A camera gimbal of about 1.5 kg hangs below a drone on soft mounts, and one fixed plate has to carry those mounts. Positions are from the gimbal's upright axis, as (sideways, fore and aft), each in all four quadrants.
- From above: four posts, 6 mm across with M3 threads, at (30, 38).
- On top: four silicone mounts, 14 mm across at their widest and 15 mm high, with M3 threads, at (41, 24). The gimbal's upper plate rests on them.
- Through the middle: the gimbal's neck, 39 mm across. It sways by up to 3 mm. Its 50 mm flange stays 10 mm above this plate.
- If a mount tears, the camera must not fall.
- Hard landings reach about 10 g.
- 120 a year, outdoors.

Ten g on 1.5 kg is about 150 N, spread over four mounts that stand close to the posts. A flat plate carries that easily, so I rout it from 3 mm phenolic laminate.

The hole in the middle is the size that matters. At 47 mm it leaves 4 mm round the neck, more than the 3 mm of sway. It is also smaller than the neck's 50 mm flange. If the mounts tear, the flange lands on the plate and the camera stays on the aircraft.

The price is that the plate can't be slipped over the flange. It has to go on from the neck's lower end before the rest of the gimbal is hung there.

The outline is 100 mm square, which puts 2 mm of plate outside the mounts' widest part. The corners are rounded to 22 mm, since nothing is fixed there. Eight 3.4 mm holes take the M3 screws.

CAD program (CadQuery, mm):

```python
"""Damper plate."""

import cadquery as cq

PLATE_T = 3
GIMBAL_POST = (30, 38)
DAMPER_PLATE = 100
DAMPER_HOLE_D = 47
DAMPER_AT = (41, 24)
CLEAR = {2: 2.4, 2.5: 2.9, 3: 3.4, 4: 4.5, 6: 6.6}
BOTH = (-1, 1)


def quad(x, y):
    return [(sx * x, sy * y) for sy in BOTH for sx in BOTH]


plate = (
    cq.Workplane("XY")
    .rect(DAMPER_PLATE, DAMPER_PLATE)
    .extrude(PLATE_T)
    .edges("|Z")
    .fillet(22)
)
holes = (
    cq.Workplane("XY")
    .circle(DAMPER_HOLE_D / 2)
    .pushPoints(quad(*GIMBAL_POST) + quad(*DAMPER_AT))
    .circle(CLEAR[3] / 2)
    .extrude(PLATE_T)
)

result = plate.cut(holes)
```
